Under the start button of a pool robot we need one soft part that keeps water out at 3 m, 29 kPa, and still passes on the finger's push.

It is clamped between a flat plate (z 0) and the underside of the lid (z 1.6). Take the middle of the button's oval as x, y datum, with y to the rear. The lid is open to the water in two places. In front is the button, in an opening within an oval of 39.4 x 30.4 mm. Behind, a clear lens rises from the plate; it is the part of a 36.6 x 27.6 mm oval beyond y 2.6. Between them the lid leaves a bar 2.2 mm wide, centred at y 1.3.

The button's stem, 4 mm across at its tip, presses at (0, -6.5) and moves 1.6 mm. The plate has an 8 mm hole there, and the switch's top is at z -3. The mat must lift the button again. We need 50,000 a year.

Sealing, flexing and returning the button all ask for rubber, and silicone stays springy in chlorinated water. The mat is pressed in one piece, with the mould's parting in the web so that no flash lies on a sealing face.

The web is 1 mm thick and 43.2 x 34 mm in plan. A bead 1.2 mm wide and 2.1 mm high runs round its edge, just outside the openings, and a second crosses under the lid's bar. In the 1.6 mm gap they are squeezed by 0.5 mm, about 24%. The lens passes through a close cut-out that the bead encloses.

Over the 8 mm hole the web acts as a diaphragm. A 4 mm pip under it ends 0.4 mm above the switch. The 2 mm ring round the pip stretches by some 28% at full stroke, easy for silicone.

At 3 m the water presses the diaphragm with 0.029 x 50 mm² = 1.5 N, so the switch must need clearly more than that.

The model, in build123d:

```python
"""Button mat. Lies on the lens's plate. Its bead seals round and between both openings of the lid, and its pip stands over the switch.
Drawn in its place in the robot: the brief's datum, on the plate at the middle of the button's oval, is at (0, -115, 81.4) here."""

import math
from build123d import *

DRAFT = 1
WALL_Y = -80
DECK_Z = 103
DECK_SLOPE = 6.5
BEZEL_Y = -115
BEZEL_A = 21
BEZEL_B = 16.5
KEY_A = 18
KEY_B = 13.5
KEY_EDGE = -0.3
LENS_EDGE = 2.9
LID_Z = 83
BOARD_T = 1.6
MAT_T = 1
BEAD_W = 1.2
BEAD_H = 2.1
BEAD_SQUEEZE = 0.5
PIP_D = 4
LENS_LEGS = 8
SWITCH_Y = -6.5
SWITCH_H = 5
SWITCH_GAP = 0.4
CLAMP_Z = LID_Z - BEAD_H + BEAD_SQUEEZE
KEYBOARD_Z = CLAMP_Z - LENS_LEGS - BOARD_T


def tan(degrees):
    return math.tan(math.radians(degrees))


def deck_z(y):
    return DECK_Z + (y - WALL_Y) * tan(DECK_SLOPE)


def post(d, z0, z1, at=(0, 0), draft=DRAFT):
    """A round boss or pin, d across at z0 and smaller toward z1."""
    plane = Plane((*at, z0), x_dir=(0.6, 0.8, 0), z_dir=(0, 0, z1 - z0))
    h = abs(z1 - z0)
    return Solid.make_cone(d / 2, d / 2 - h * tan(draft), h, plane) if draft else Solid.make_cylinder(d / 2, h, plane)


def key(side, grow, z0, z1):
    """The button (side -1) or the lens (side 1) as a drafted body, in its place."""
    with BuildPart() as body:
        for z in (z0, z1):
            more = grow + (deck_z(BEZEL_Y) - z) * tan(DRAFT)
            edge = (LENS_EDGE if side > 0 else KEY_EDGE) - side * more
            start = math.degrees(math.asin(side * edge / (KEY_B + more)))
            with BuildSketch(Plane.XY.offset(z)) as plan:
                with BuildLine():
                    arc = EllipticalCenterArc((0, 0), KEY_A + more, KEY_B + more, start_angle=start + 90 * (1 - side), arc_size=180 - 2 * start)
                    Line(arc @ 1, arc @ 0)
                make_face()
                fillet(plan.vertices(), max(2.4 + more, 0.6))
        loft(ruled=True)
    return Pos(0, BEZEL_Y) * body.part


a, b = BEZEL_A + 0.6, BEZEL_B + 0.5
with BuildPart() as mat:
    with BuildSketch(Plane((0, BEZEL_Y, CLAMP_Z))):
        Ellipse(a, b)
    extrude(amount=BEAD_H)
    with BuildSketch(Plane((0, BEZEL_Y, CLAMP_Z + MAT_T))):
        Ellipse(a - BEAD_W, b - BEAD_W)
        with Locations((0, (KEY_EDGE + LENS_EDGE) / 2)):
            Rectangle(2 * a, BEAD_W, mode=Mode.SUBTRACT)
    extrude(amount=BEAD_H, mode=Mode.SUBTRACT)
    add(key(1, 0.05, CLAMP_Z - 1, LID_Z + 1), mode=Mode.SUBTRACT)
    add(post(PIP_D, CLAMP_Z, KEYBOARD_Z + BOARD_T + SWITCH_H + SWITCH_GAP, (0, BEZEL_Y + SWITCH_Y), 3))

result = mat.part
```
